- Bottom deck of an underwater vehicle; carries its main electronics pod.
- Datum: centre line and underside; x right, y aft, in mm.
- Side frames: inner faces at x = ±265; M6 screws enter 10 mm up at y = −245, −20 and 250.
- Pod: 15 kg, on two clamps with M8 screws at x = −120 and 90, y = 65 and 205.
- Bumper on the front edge at y = −315: M6 screws at x = −200, 0 and 200.
- Zinc anode, M6, at (155, 255).
- M4 cable clips at (231.5, −75), (95, −131.5), (0, 284), (256, −45), (130, −284), (−70, −284).
- A vertical thruster above, 160 mm across at (0, −70), needs free water. Cables pass down near (203, −25).
- Sea water, 300 m; should not add weight in water.
- 20 a year.

PP is lighter than water and doesn't corrode, and one 20 mm sheet can be routed in a single set-up, with a jig for the edge holes.

The plate is 530 × 615 mm. A 302 × 255 window clears the whole thruster circle, and a 105 × 255 one beside it lets the cables down; the 30 mm bar between them takes a clip. A third window opens the middle under the pod.

The pod's weight bends the plate with about 12 N m. At the third window, bars of 35 and 65 mm remain: less a 4 mm clip hole, that makes 12,000 / (96 × 20² / 6) = 1.9 MPa, which leaves plenty for a hard landing.

The side screws pass into 10 mm barrel nuts set 20 mm in from the edge, whose steel threads don't wear as threads in PP would. The front bumper's screws go straight into threads 22 mm deep.

The model, in CadQuery:

```python
"""Belly plate. The front cross plate, and behind it the ladder that carries the pod and the leads."""

import cadquery as cq

UP, DOWN, LEFT, FORE = (0, 0, 1), (0, 0, -1), (-1, 0, 0), (0, -1, 0)
PITCH = {3: 0.5, 4: 0.7, 5: 0.8, 6: 1, 8: 1.25, 10: 1.5, 12: 1.75}
CLEAR = {3: 3.4, 4: 4.5, 5: 5.5, 6: 6.6, 8: 9}
TETHER = 16
PLATE = 20
HALF = 285  # outer face of the side frames
INNER = HALF - PLATE
SKID_TOP = 281
BELLY = SKID_TOP + PLATE
BELLY_NOSE, BELLY_STERN = -315, 300
BELLY_SCREWS = (-245, -20, 250)
BARREL_D, BARREL_IN = 10, 20  # barrel nuts, and how far they lie from the plate's edge
LIP_SCREWS = (-200, 0, 200)
ANODE_AT = (155, 255)
CLIP_SCREW = 8
BELLY_CLIPS = {"rim": (21, (250, -75, BELLY), UP, FORE), "bar": (21, (95, -150, BELLY), UP, LEFT), "tether": (TETHER, (0, 268, BELLY), UP, LEFT),
               "skid rim": (16, (240, -45, SKID_TOP), DOWN, FORE), "skid right": (16, (130, -268, SKID_TOP), DOWN, LEFT), "skid left": (16, (-70, -268, SKID_TOP), DOWN, LEFT)}
POD_CLAMP = (180, 12, 20, 104, 170, 140, 8, 24, 6)
MAIN_POD_AT = (133, 135)
POD_CLAMP_X = (-120, 90)


def oblong(x0, x1, y0, y1, radius):
    """A block as thick as the plate, with rounded corners."""
    block = cq.Workplane("XY", origin=(x0, y0, 0)).box(x1 - x0, y1 - y0, PLATE, centered=False)
    return block.edges("|Z").fillet(radius)


def clip_screw(size, point, out, heading):
    """The leads run along heading, and the screw lies beside them."""
    across = cq.Vector(heading).cross(cq.Vector(out))
    place = cq.Vector(point) + across * (size / 2 + CLIP_SCREW)
    return place.x, place.y


def foot_screws(clamp_sizes, x, y):
    return [(x, y + side * clamp_sizes[5] / 2) for side in (-1, 1)]


BELLY_CLAMP_SCREWS = [p for x in POD_CLAMP_X for p in foot_screws(POD_CLAMP, x, MAIN_POD_AT[1])]

plate = oblong(-INNER, INNER, BELLY_NOSE, BELLY_STERN, 5)
for window in [(-222, 80, -235, 20), (110, 215, -235, 20), (-85, 55, 55, 235)]:
    plate = plate.cut(oblong(*window, 20))

# The holes for the frame screws in the plate's edges
for side in (-1, 1):
    edge = cq.Workplane("YZ", origin=(side * INNER, 0, PLATE / 2))
    screws = edge.pushPoints([(y, 0) for y in BELLY_SCREWS]).circle(CLEAR[6] / 2).extrude(-side * (BARREL_IN + 14))
    plate = plate.cut(screws)

# The cross holes for the barrel nuts, and the other holes through the plate
top = cq.Workplane("XY", origin=(0, 0, PLATE))
barrel_nuts = [(side * (INNER - BARREL_IN), y) for side in (-1, 1) for y in BELLY_SCREWS]
plate = (
    plate.copyWorkplane(top)
    .pushPoints(barrel_nuts).hole(BARREL_D)
    .copyWorkplane(top)
    .pushPoints(BELLY_CLAMP_SCREWS).hole(CLEAR[8])
    .copyWorkplane(top)
    .pushPoints([ANODE_AT]).hole(6)
    .copyWorkplane(top)
    .pushPoints([clip_screw(*clip) for clip in BELLY_CLIPS.values()]).hole(4)
)

# Blind threads in the nose, drilled 2.5 pitches deeper
nose = cq.Workplane("XZ", origin=(0, BELLY_NOSE, PLATE / 2)).pushPoints([(x, 0) for x in LIP_SCREWS])
plate = plate.cut(nose.circle(6 / 2).extrude(-22))
plate = plate.cut(nose.circle((6 - PITCH[6]) / 2).extrude(-(22 + 2.5 * PITCH[6])))

result = plate
```
